Each motor of a small drone sits on a flat pad at the end of an arm. This piece protects the pad and is the foot the machine lands on.

Datum: motor axis at the arm's underside; x outward along the arm, y across it, in mm.
- Pad 5 thick, edges bevelled 0.8. It spans y = -10.2 to 10.6; its tip ends at x = 17.2, between y = 4.3 and 9.8. The arm leaves inward, 10.7 wide.
- The motor, 29 across, must stand on the bare pad.
- Four M3 screws from below, on a 16 circle at 45° to the arm, with heads 5.5 across bearing on the pad. A shaft clip shows through a 6 hole.
- Parts of the frame hang 4.15 below the arm and must clear the ground.
- Load: 8 N if the machine touches down on one foot, on grass or gravel; more in a crash.
- No screws of its own. 1,000 a year.

With no screws of its own, the guard must hold by stretch, and it must also take knocks. TPU does both. Injection moulding suits 1,000 a year and needs 0.5° of draft on the wall.

The sole is 6 mm thick, which puts the parts that hang below the arm 1.85 mm off the ground. It narrows toward the ground.

The wall is 0.15 mm tight against the pad. At the tip a nose hooks over it by about 1.9 mm, and along the rim a 0.4 mm bead lies on the bevel. The rim ends 0.2 mm below the pad's top, so the motor stands on the arm alone. The nose rises higher, but only outside the 29 mm motor. A window in the sole lets the mould reach the underside of the hook.

Three holes of 5.2 mm grip the 5.5 mm screw heads and add hold; the fourth screw lies in the open inner corner. A blind pocket, 1.6 mm deep, clears the shaft's clip.

CAD program (CadQuery, mm):

```python
"""Guard A. For the front right and the rear left arm: x (also called u) runs outward along the arm, y across it, and z = 0 is the ground, 6 mm below the arm's underside. Its nose is hooked over the pad's tip, and its wall stretched round the pad."""

import math

import cadquery as cq

ARM_BEVEL = 0.8
LEAD_IN = 0.3  # at the mouths of screw holes and seats
STRETCH = 0.15  # a TPU seat is so much smaller on each side than what it grips
DRAFT = 0.5
FAR = 40.0  # lies clear of the guard
SOLE = 6.0
ARM_T = 5.0
MIDDLE_Z = SOLE + ARM_T
MOTOR_PCD, MOTOR_BORE = 16.0, 6.0  # standard 16 mm M3 base of a 2207 or 2306 motor
SHANK_IN, SHANK_OUT = -4.6, 6.2
PAD_TIP = 17.2  # its end lies under the guard's hook
PAD = [(-14.5, 5.7, 14), (-5.7, 11.3, 4.5), (0.3, 8.0, 5), (5.5, 10.1, 8), (PAD_TIP, 9.8, 1.5), (PAD_TIP, 4.3, 1.5), (10.2, 0.7, 4),
       (9.6, -9.3, 4.4), (3.6, -10.3, 3), (-1.0, -7.7, 2), (-6.3, -10.8, 4), (-15.0, -4.9, 14)]
GUARD = [(-10.8, 8.0, 3), (-8.0, 13.1, 3), (21.4, 12.3, 3.5), (21.4, 3.4, 3), (12.7, -0.8, 3), (12.1, -11.3, 6.5), (2.3, -13.0, 4),
         (-1.2, -8.7, 1), (-2.2, -3.6, 3), (-10.4, 0.3, 3)]
GUARD_SKID = [(-10.2, 7.0, 3), (-7.6, 10.6, 3), (19.3, 11.3, 2.5), (19.3, 3.6, 2), (11.0, -0.3, 3), (10.1, -9.6, 4.5), (3.2, -10.6, 3),
              (0.8, -7.5, 1), (-1.8, -3.0, 3), (-9.8, 0.8, 3)]
GUARD_MOUTH = [(-20, -15), (-4.0, -15), (0.6, -9.0), (0.6, -5.0), (-5.0, 5.0), (-8.6, 10.0), (-20, 14.0)]
GUARD_ROUND, SKID_H = 0.8, 5.0
RIM_DROP = 0.2  # so that the motor stands on the arm alone
BEAD = 0.4  # runs along the inside of the rim and lies on the pad's bevel
NOSE_H = 1.8  # the nose rises above the pad outside a motor 29 mm across, and falls away to its tip
NOSE = [(14.2, -RIM_DROP, 1.0), (16.2, NOSE_H, 1.5), (18.0, NOSE_H, 3), (23.0, -2.0, 0)]  # u, height above the pad, radius
HOOK_U = 15.3  # from here on the nose hooks over the pad; the mould reaches the hook through a window in the sole
MOTOR_HEAD_D, CLIP_POCKET = 5.5, 1.6  # the pocket clears the clip on the motor's shaft


def outline(wp, corners):
    """Draws a closed wire on a workplane from corners (x, y, radius), which may run either way round."""
    if sum(a[0] * b[1] - b[0] * a[1] for a, b in zip(corners, corners[1:] + corners[:1])) < 0:
        corners = corners[::-1]
    points = [cq.Vector(x, y) for x, y, _ in corners]
    for i, (point, (_, _, radius)) in enumerate(zip(points, corners)):
        back = (points[i - 1] - point).normalized()
        ahead = (points[(i + 1) % len(points)] - point).normalized()
        half = back.getAngle(ahead) / 2
        reach = radius / math.tan(half)
        start = point + back * reach
        wp = wp.lineTo(start.x, start.y) if i else wp.moveTo(start.x, start.y)
        if radius:
            middle = point + (back + ahead).normalized() * (radius / math.sin(half) - radius)
            wp = wp.threePointArc(middle, point + ahead * reach)
    return wp.close()


def pad_seat(inside, z=SOLE):
    """The outline of a motor pad with a length of its shank, drawn in by `inside`."""
    corners = [(-FAR, SHANK_OUT, 0), *PAD, (-FAR, SHANK_IN, 0)]
    return outline(cq.Workplane("XY", origin=(0, 0, z)), corners).offset2D(-inside)


def on_top_rim(edge):
    """True for the outer edges of the guard's top, not for those across it."""
    box = edge.BoundingBox()
    return box.zmin > SOLE and (box.xlen > 0.01 or box.xmin > 20)


side = [(-FAR, 0, 0), (-FAR, MIDDLE_Z - RIM_DROP, 0), *[(u, MIDDLE_Z + h, r) for u, h, r in NOSE], (FAR, 0, 0)]
pad = pad_seat(STRETCH).extrude(ARM_T).faces(">Z").edges().chamfer(ARM_BEVEL)

wall = (
    outline(cq.Workplane("XY", origin=(0, 0, SKID_H)), GUARD)
    .extrude(MIDDLE_Z + NOSE_H, taper=DRAFT)
    .intersect(outline(cq.Workplane("XZ"), side).extrude(FAR, both=True))
    .edges().filter(on_top_rim).fillet(GUARD_ROUND)
)
skid = outline(cq.Workplane("XY"), GUARD_SKID).workplane(offset=SKID_H)
skid = outline(skid, GUARD).loft(ruled=True)

# The end of the pad, which lies under the guard's hook
hook_side = cq.Workplane("YZ", origin=(HOOK_U, 0, 0)).rect(2 * FAR, 2 * FAR).extrude(FAR)
hook_window = pad_seat(STRETCH, 0).extrude(MIDDLE_Z).intersect(hook_side)

mouth = cq.Workplane("XY", origin=(0, 0, SOLE)).polyline(GUARD_MOUTH).close().extrude(ARM_T + NOSE_H)
opening = pad_seat(STRETCH + BEAD).extrude(ARM_T + NOSE_H).union(mouth).cut(hook_side)

underside = cq.Plane(origin=(0, 0, 0), xDir=(1, 0, 0), normal=(0, 0, -1))
result = (
    wall.union(skid)
    .cut(pad)
    .cut(opening)
    .cut(hook_window)
    .copyWorkplane(cq.Workplane("XY", origin=(0, 0, SOLE)))
    .hole(MOTOR_BORE, CLIP_POCKET)
    .copyWorkplane(cq.Workplane(underside))
    .polarArray(MOTOR_PCD / 2, -135, 180, 3)
    .cskHole(MOTOR_HEAD_D - 2 * STRETCH, MOTOR_HEAD_D + 2 * LEAD_IN, 90, SOLE)
)
```
